The drive wheel of an indoor robot turns round a fixed axle. This piece is its rotating housing. Distances run along the axle from the outer face of the end cover.

- End cover: joint face at 4 mm, spigot 111.94 mm across to 11 mm, sealed by an O-ring at 7.3 mm; six M4 × 12 screws on a 120 mm circle, heads at 0.
- Magnet ring with its own back iron: 111.94 mm outside, 14 to 36 mm, bonded in.
- Stator windings: within 97 mm diameter, up to 38.5 mm.
- Brake: 62 mm across; its flange seats at 48 mm and has three M3 threads on a 54 mm circle.
- Bearing 15 × 32 × 9, outer ring turning, far face at 57.2 mm.
- Solid tyre: 125 mm bore when free, seat from 4 to 42 mm.
- Load: 500 N radial, 8 N m, 140 rpm, on mopped floors.
- Nothing may pass 65 mm.
- 400 a year.

The magnets bring their own back iron, so the shell needn't be steel. I turn it from 6061-T6 bar. Magnet bore, brake room and bearing seat all open toward the cover, so one setting can cut them in line.

The bore is 112 mm, which leaves 0.03 mm a side for adhesive and also seals the O-ring. The rim is 128 mm, a 3 mm press for the tyre. That leaves an 8 mm wall, enough for M4 threads with 2 mm of metal on each side; they are 10 mm deep and the screws enter 8 mm. A 134 mm flange stops the tyre at the far side.

A bell bored 66 mm clears the brake by 2 mm. Its 5 mm floor takes the brake's three screws from outside. The bearing seat is 31.98 mm for a light press, and 500 N over 32 × 9 mm is only 1.7 MPa. Behind it the end stays closed by 4 mm of metal, so no water enters there. The brake's three 3.4 mm screw holes do go through the floor, and water would creep past bare screws to the brake. So each screw goes in with thread sealant under its head and along the 5 mm of shank that lie in the floor; its tip stays dry, so that no sealant is pushed into the brake. The shell ends at 62 mm.

The model, in CadQuery:

```python
"""Hub shell."""

import math
import cadquery as cq

CLEAR = {2: 2.6, 3: 3.4, 4: 4.5, 5: 5.5, 6: 6.6, 8: 9}  # clearance holes, ISO 273
HUB_W, RIM_D, RIM_FLANGE, HUB_BORE, HUB_FLOOR = 46, 128, 134, 112, 40
FLANGE_T, HUB_BOSS, HUB_CAP = 4, 42, 62
BELL_D, BELL_BORE, BELL_FLOOR, BELL_TOP = 76, 66, 48, 53  # the shell's room for the brake
BRAKE_ROTOR_PCD = 54
HUB_PCD, HUB_SCREWS, HUB_THREAD = 120, 6, 10
OUTER_BEARING = (15, 32, 9)
BEARING_FIT = 0.02
END_FLOAT = 0.2  # between the outer bearing and its shoulder on the axle
MAGNET_Z = (14, 36)


def sin(degrees):
    return math.sin(math.radians(degrees))


def cos(degrees):
    return math.cos(math.radians(degrees))


def tan(degrees):
    return math.tan(math.radians(degrees))


def ring_of(diameter, count, start=0):
    return [(diameter / 2 * cos(start + 360 * k / count), diameter / 2 * sin(start + 360 * k / count)) for k in range(count)]


def lathe(points):
    """The half section of a round piece, from (radius, height) corners."""
    return cq.Workplane("XZ").polyline(points).close()


def tapped(d, depth, pitch):
    """A blind tapped hole along +z: the thread, then the tap drill and its point."""
    core, floor = (d - pitch) / 2, depth + 4 * pitch
    return lathe([(0, 0), (d / 2, 0), (d / 2, depth), (core, depth), (core, floor), (0, floor + core * tan(31))])


LEAD_IN = 0.5
AXLE_TIP = BELL_FLOOR + OUTER_BEARING[2]
SHELL_SEAT = OUTER_BEARING[1] - BEARING_FIT
SEAT_FLOOR, SEAT_RELIEF = AXLE_TIP + 1, 27  # the relief clears the inner ring
SHELL_INSIDE = [(HUB_BORE / 2 + 1, FLANGE_T), (HUB_BORE / 2, FLANGE_T + 1.5), (HUB_BORE / 2, MAGNET_Z[1]), (HUB_BORE / 2 - 2, MAGNET_Z[1]), (HUB_BORE / 2 - 2, HUB_FLOOR), (BELL_BORE / 2 + 1, HUB_FLOOR), (BELL_BORE / 2, HUB_FLOOR + 1), (BELL_BORE / 2, BELL_FLOOR)]
SHELL_INSIDE += [(SHELL_SEAT / 2 + LEAD_IN, BELL_FLOOR), (SHELL_SEAT / 2, BELL_FLOOR + LEAD_IN), (SHELL_SEAT / 2, AXLE_TIP + END_FLOAT), (SEAT_RELIEF / 2, AXLE_TIP + END_FLOAT), (SEAT_RELIEF / 2, SEAT_FLOOR)]
SHELL_RIM = [(RIM_D / 2 - LEAD_IN, FLANGE_T), (RIM_D / 2, FLANGE_T + 1), (RIM_D / 2, HUB_W - FLANGE_T), (RIM_FLANGE / 2, HUB_W - FLANGE_T)]
SHELL_FACE = [(HUB_BOSS / 2 - 2, HUB_CAP), (HUB_BOSS / 2, HUB_CAP - 2), (HUB_BOSS / 2, BELL_TOP + 2), (HUB_BOSS / 2 + 2, BELL_TOP), (BELL_D / 2 - 1, BELL_TOP), (BELL_D / 2, BELL_TOP - 1)]
SHELL_FACE += [(BELL_D / 2, HUB_W + 2), (BELL_D / 2 + 2, HUB_W), (RIM_FLANGE / 2 - 1, HUB_W), (RIM_FLANGE / 2, HUB_W - 1)]
HUB_HOLES = ring_of(HUB_PCD, HUB_SCREWS)
BRAKE_ROTOR_HOLES = ring_of(BRAKE_ROTOR_PCD, 3)

shell = lathe([(0, SEAT_FLOOR), *SHELL_INSIDE[::-1], *SHELL_RIM, *SHELL_FACE[::-1], (0, HUB_CAP)]).revolve(360, (0, 0, 0), (0, 1, 0))

hole = tapped(4, HUB_THREAD, 0.7).revolve(360, (0, 0, 0), (0, 1, 0))
for x, y in HUB_HOLES:
    shell = shell.cut(hole.translate((x, y, FLANGE_T)))

# thread sealant under the screws' heads keeps water out
shell = shell.cut(
    cq.Workplane("XY", origin=(0, 0, BELL_FLOOR))
    .pushPoints(BRAKE_ROTOR_HOLES)
    .circle(CLEAR[3] / 2)
    .extrude(BELL_TOP - BELL_FLOOR)
)

result = shell
```
